Between a pedestal and a robot's cast base lies one plate that takes the screws of both. Datum: the pedestal's axis, with x along the plate's long direction.

- Below: a 20 mm plate, then a 20 mm head with eight M12 threads on a 170 mm circle, the first at −10°. M12 x 55 countersunk screws come from above, under the base, which sits flat.
- The plate below is a 520 x 410 mm oval centred at x = −35, with a cable notch 90 wide and 55 deep at each end and a 60 mm bore on the axis. Do not overhang it.
- Base: eight M12 bolts reaching 13 mm down, in pairs 24 mm apart, 124 mm out at −38° and every 90°. Two 8 mm dowels, 118 mm out at 7° and 187°.
- Clamp: M10 threads at (−120, −133) and (−139, −140), 8 mm dowel at (−168, −140).
- Tilting moment 1600 N m. Damp. 400 a year.

The base bolts reach only 13 mm down, about one diameter. That is enough thread in steel but short in aluminium, so the plate is S235. At 15 mm it holds the whole thread, and the M12 x 55 screws just pass through 15 + 20 mm and fill the 20 mm head.

If the base tips about its edge, 140 mm from the axis, the two far bolts share 1600 / 0.264 = 6.1 kN, about 3 kN each.

The column screws lie under the base, so their countersinks are 27.5 mm wide and sink the heads 0.3 mm below the face. The outline repeats the plate below, notches and bore included, so the edges line up and cables pass both.

Laser cutting gives the outline. The holes are then drilled and tapped, and the three dowel holes reamed. Edges are broken by 0.5 mm for hands, and 8 µm of zinc keeps off rust.

The part in build123d (millimetres):

```python
"""Adapter plate. The origin is the oval's centre, on the top face; the pedestal's axis is at x = 35."""

from math import atan2, cos, degrees, hypot, acos, radians, sin
from types import SimpleNamespace as Sizes
from typing import NamedTuple
from build123d import *

SHOULDER_HEIGHT = 250  # mounting face to J2
BASE_TURN = -28  # of the base on the pedestal
EDGE_BREAK = 0.5  # on cut edges that a hand meets
SUNK = 0.3  # a countersunk head below the plate's face
CLEARANCE = {2.5: 2.9, 3: 3.4, 4: 4.5, 5: 5.5, 6: 6.6, 8: 9, 10: 11, 12: 13.5}
COUNTERSUNK_HEAD = 2.24  # times the thread, ISO 10642
LARGE_SPIGOT = Sizes(d=188, bore=168, length=20, screw=(6, 20), count=24, at=11.5)
LARGE = Sizes(
    name="Large", motor_d=115, gap_d=87, rotor_bore=72, rim=2.8, winding=6.5, slots=24, poles=28,
    d=132, plate=6, bearing=(50, 65, 7), shaft_bore=32,
    pillar=(4, 30, 12, 8), pillar_pcd=124, pillar_screw=(4, 10), notch=21,
    brake_d=112, brake_length=20, brake_seat=46, brake_flats=43, brake_pcd=102, brake_screw=(4, 20),
    ring_seat=40, ring_d=64, reader_pcd=74,
    tube=(20, 26), tube_bearing=(25, 32, 4), tube_seal=(26, 34, 4), bundle=8, earth_pcd=142, earth_at=(330, 250),
    board_d=124, board_pcd=112, motor_at=200, brake_at=110, reader_at=72, amps=28, brake_amps=0.4, gap_pad=(9, -30, 56, 28),
    sockets=dict(J1=(-53, 0), J2=(18, 0), J3=(-2, 16.5), J4=(50.5, 16.5), J5=(-26, -22), J6=(-17, 52), J7=(17, 52), J8=(-53, 16),
                 J9=(-17, 31), J10=(47, 28.8)),
    grams=dict(brake=1070, disc=180, ring=36, tube_ring=12, reader=20))
MEGA_FIT, MINI_FIT, NANO_FIT = (3, -7.3, 11.4), (3, 9.3, 8.4), (1.7, 9.68, 7.5)
LARGE.pegs = dict(J1=MINI_FIT, J2=MINI_FIT, J5=MEGA_FIT, J8=NANO_FIT)
SHOULDER = Sizes(
    name="Shoulder", d=212, wall=6, branch_d=208, branch=130, blend=14, out=145, band=17, spigot=LARGE_SPIGOT, rear=LARGE,
    rim_z=62, crescent=None, top=148, cap_wall=3, cap_edge=9, dish_d=156, dish=3, dish_slope=8,
    cap_pcd=184, cap_angles=(40, 140, 220, 320), cap_screw=(4, 10), cap_notch=7.5, squeeze=0.6,
    # inside
    cap_foot=125, posts=(35, 110),
    mouth=202, ledge_bore=178, ledge=12, web=12, floor=15, dish_bore=122, bearing=(120, 180, 25), abutment=136, seal=(150, 166, 7),
    case_pcd=190, case_count=16, case_screw=(6, 50), retainer=5, case_d=176, case_bore=130,
    hub_pcd=104, hub_count=12, hub_screw=(8, 30), hub_pilot=80, hub_shoulder=6, pin=(6, 16),
    gear=50, ratio=160, pitch_d=127, cup=56, spline=(170, 22), spline_pcd=150, spline_count=12, spline_screw=(8, 55),
    boss=(40, 80, 10), boss_pcd=60, boss_screw=(12, 30), cam_pcd=47, cam_screw=(4, 25),
    nose_bearing=(65, 85, 10), nose_seal=(60, 72, 5), stack=50, motor_nm=8.2, brake="Large", brake_nm=10,
    gear_nm=688, rated=980, peak=1500,
    grams=dict(spline=1600, cup=640, cam=960, stator=1470, rotor=683))
BASE = Sizes(d=280, rim=26, height=SHOULDER_HEIGHT - SHOULDER.out, neck=10, wall=9, foot=15, bore=190, edge=1,
             bolt_x=124, bolt_y=12, bolt=(12, 25), bolt_well=(20, 14), pocket_x=110, pocket_width=50, pocket_corner=11, lip_short=4,
             pin=(8, 20), pin_pcd=236, pin_slot=2, pin_proud=8, notch=(10, 26, 3), notch_angles=(-35, 145),
             socket_at=135, socket_z=52, socket_x=116, socket_thread=20, socket=(28, 24, 20, 14), spot_d=36)
OVAL = Sizes(end_x=105, end_r=200, side_y=84, side_r=334, offset=-35, turn=10)  # four arcs; the plate's outline lies PLATE.inset inside them
PLATE = Sizes(inset=45, adapter=15, top=20, notch=(55, 90), bore=60, pcd=170, count=8, screw=(12, 55), edge=2)
CLAMP = Sizes(at=(-95, -152), turn=31, screw=(10, 55), spare_hole=-20)
STEPS = Sizes(rise=6, run=2, count=9, first=-33, play=0.3)  # the lowest tread is level with the base's rim; first: the riser behind it
STEP_BLOCK = Sizes(width=55, top=16, ledge=3, aside=11)
BLOCK_PIN = Sizes(x=-47, hole=8.1, depth=10)  # a dowel like the base's locates the block
STEP_BLOCK.height = BASE.rim + STEPS.count * STEPS.rise
STEP_BLOCK.back = STEPS.first - (STEPS.count - 1) * STEPS.run - STEP_BLOCK.top
STEP_BLOCK.front = STEPS.first + STEP_BLOCK.ledge
DOWN = (Align.CENTER, Align.CENTER, Align.MAX)


class Holes(NamedTuple):
    """A circle of holes that start at z and run `depth` along the axis, downward if it is negative."""
    kind: str  # drill, counterbore, ream or tap
    d: float
    pcd: float
    count: int
    z: float
    depth: float
    start: float = 0
    blind: bool = False

    @property
    def points(self):
        return [polar(self.pcd / 2, self.start + k * 360 / self.count) for k in range(self.count)]


def polar(radius, angle):
    return radius * cos(radians(angle)), radius * sin(radians(angle))


def sink(places, d, depth):
    """Plain holes, each against the z of its place."""
    with Locations(*places):
        Cylinder(d / 2, depth, align=DOWN, mode=Mode.SUBTRACT)


def base_bolts():
    return [Rot(0, 0, a) * Pos(BASE.bolt_x, y, BASE.rim) for a in (0, 90, 180, 270) for y in (-BASE.bolt_y, BASE.bolt_y)]


BASE_PINS = Holes("ream", BASE.pin[0], BASE.pin_pcd, 2, 0, BASE.pin_proud + 1.5, 45, True)  # blind in the base, but right through this plate
OVAL.angle = degrees(atan2(OVAL.side_y, OVAL.end_x) + acos((OVAL.side_r - OVAL.end_r) / hypot(OVAL.end_x, OVAL.side_y)))
PEDESTAL = Rot(0, 0, OVAL.turn) * Pos(OVAL.offset, 0, 0)
ON_PEDESTAL = PEDESTAL.inverse()
COLUMN_SCREWS = [Pos(*polar(PLATE.pcd / 2, k * 360 / PLATE.count)) for k in range(PLATE.count)]
COLUMN_COUNTERSINK = round(COUNTERSUNK_HEAD * PLATE.screw[0] + 2 * SUNK, 2)
ON_CLAMP = Pos(*CLAMP.at) * Rot(0, 0, CLAMP.turn)
ON_BLOCK_PIN = ON_CLAMP * Pos(BLOCK_PIN.x, STEP_BLOCK.aside)


def oval_land(inset):
    """The ends of the straight land in the oval's first quarter."""
    return (Vector(OVAL.end_x, 0) + Vector(polar(OVAL.end_r - inset, OVAL.angle)),
            Vector(0, -OVAL.side_y) + Vector(polar(OVAL.side_r - inset, OVAL.angle)))


def oval(inset):
    a, b = oval_land(inset)
    with BuildSketch() as sketch:
        with BuildLine():
            for k in (1, -1):
                ThreePointArc((k * a.X, -k * a.Y), (k * (OVAL.end_x + OVAL.end_r - inset), 0), a * k)
                Line(a * k, b * k)
                ThreePointArc(b * k, (0, k * (OVAL.side_r - OVAL.side_y - inset)), (-k * b.X, k * b.Y))
                Line((-k * b.X, k * b.Y), (-k * a.X, k * a.Y))
        make_face()
    return sketch.sketch


def notched_oval(inset, depth):
    """With a cable notch at each end."""
    end = OVAL.end_x + OVAL.end_r - inset
    with BuildSketch() as sketch:
        add(oval(inset))
        with Locations((end, 0), (-end, 0)):
            RectangleRounded(2 * depth, PLATE.notch[1], 15, mode=Mode.SUBTRACT)
        fillet([v for v in sketch.vertices() if abs(v.X) > end - 10], 10)
    return sketch.sketch


def plate_outline():
    with BuildSketch() as sketch:
        add(notched_oval(PLATE.inset, PLATE.notch[0]))
        with Locations((-OVAL.offset, 0)):
            Circle(PLATE.bore / 2, mode=Mode.SUBTRACT)
    return sketch.sketch


def adapter_plate_holes():
    """(kind, diameter, places) on the plate's top."""
    base = ON_PEDESTAL * Rot(0, 0, BASE_TURN)
    return [("tap", BASE.bolt[0], [base * p * Pos(0, 0, -BASE.rim) for p in base_bolts()]),
            ("tap", CLAMP.screw[0], [ON_PEDESTAL * ON_CLAMP * Pos(x, 0) for x in (0, CLAMP.spare_hole)]),
            ("ream", BASE.pin[0], [*[base * Pos(*p) for p in BASE_PINS.points], ON_PEDESTAL * ON_BLOCK_PIN])]


with BuildPart() as plate:
    extrude(plate_outline(), -PLATE.adapter)
    chamfer(plate.faces().filter_by(Plane.XY).edges(), EDGE_BREAK)
    for _, d, places in adapter_plate_holes():
        sink(places, d, PLATE.adapter)
    with Locations(*[ON_PEDESTAL * p for p in COLUMN_SCREWS]):
        CounterSinkHole(CLEARANCE[PLATE.screw[0]] / 2, COLUMN_COUNTERSINK / 2, PLATE.adapter, 90)

result = plate.part
```
